The lower arm of a palletizing robot is a welded box, and this piece closes its back against twist of up to 7,000 N m, the waist drive's peak. Measured along the arm from the shoulder axis, its two 12 mm side plates stand 146 mm apart, a 146 mm barrel crosses them at 0, and a rolled end plate meets this piece at 884 mm; the outer face must lie 80.7 mm behind the arm's centre line, where the box encloses at least 24,000 mm². Two stop buffers sit on that face at 256 and 844 mm, 26 mm to one side of the middle, and their M10 studs pass through into bars welded behind, which take the blows; 150 a year.

Twist decides the thickness. In a closed box the shear stress is 7,000 N m / (2 x 24,000 mm² x 6 mm) = 24 MPa, so a 6 mm plate has ample strength. S355 matches the sides it is welded to.

It is a plain laser-cut strip, 146 wide to fit between the side plates and 814 long. It starts 70 mm from the shoulder axis and ends where the rolled plate takes over, so the box stays closed there. I keep it flat and parallel to the arm's centre line, although the sides taper, because both buffers must stand at the same depth.

The only features are two 11 mm holes for the buffers' M10 studs, 186 and 774 mm from the lower end. After welding, an 11 mm drill through them lightly spots the bars behind; an 8.5 mm drill and an M10 tap follow the spot, so thread and hole line up.

The model, in FreeCAD:

```python
"""Rear web. x runs up the arm from the web's lower end, 70 from the shoulder axis; the outer face lies on z = 0."""

import FreeCAD as App
import Part
from FreeCAD import Vector
from math import cos, radians

ARM = 1100  # lower arm, forearm, link and both rods, between centres
CRANK = 300  # crank and forearm tail
ARMS_FOLDED = 31.5  # the two buffers on this web keep the arms between this angle and its supplement
CLEAR = {3: 3.4, 4: 4.5, 5: 5.5, 6: 6.6, 8: 9, 10: 11, 12: 13.5, 16: 17.5}
BUFFER = {"d": 50, "high": 30, "stud": 10, "reach": 20}
ARM_HALF = 85
ARM_T = 12
WEB_T = 6
REAR_WEB_SPAN = (70, 884)
BUFFER_Y = 26
FOLD_BUFFERS = [CRANK * cos(radians(ARMS_FOLDED)), ARM - CRANK * cos(radians(ARMS_FOLDED))]


def drill(shape, points, d, z0, z1):
    holes = [Part.makeCylinder(d / 2, abs(z1 - z0), Vector(x, y, min(z0, z1))) for x, y in points]
    return shape.cut(holes)


def strip(length, width, thickness):
    return Part.makeBox(length, width, thickness, Vector(0, -width / 2, 0))


WEB_W = 2 * (ARM_HALF - ARM_T)

web = strip(REAR_WEB_SPAN[1] - REAR_WEB_SPAN[0], WEB_W, WEB_T)
web = drill(web, [(u - REAR_WEB_SPAN[0], BUFFER_Y) for u in FOLD_BUFFERS], CLEAR[BUFFER["stud"]], 0, WEB_T)

result = web
Part.show(result)
```
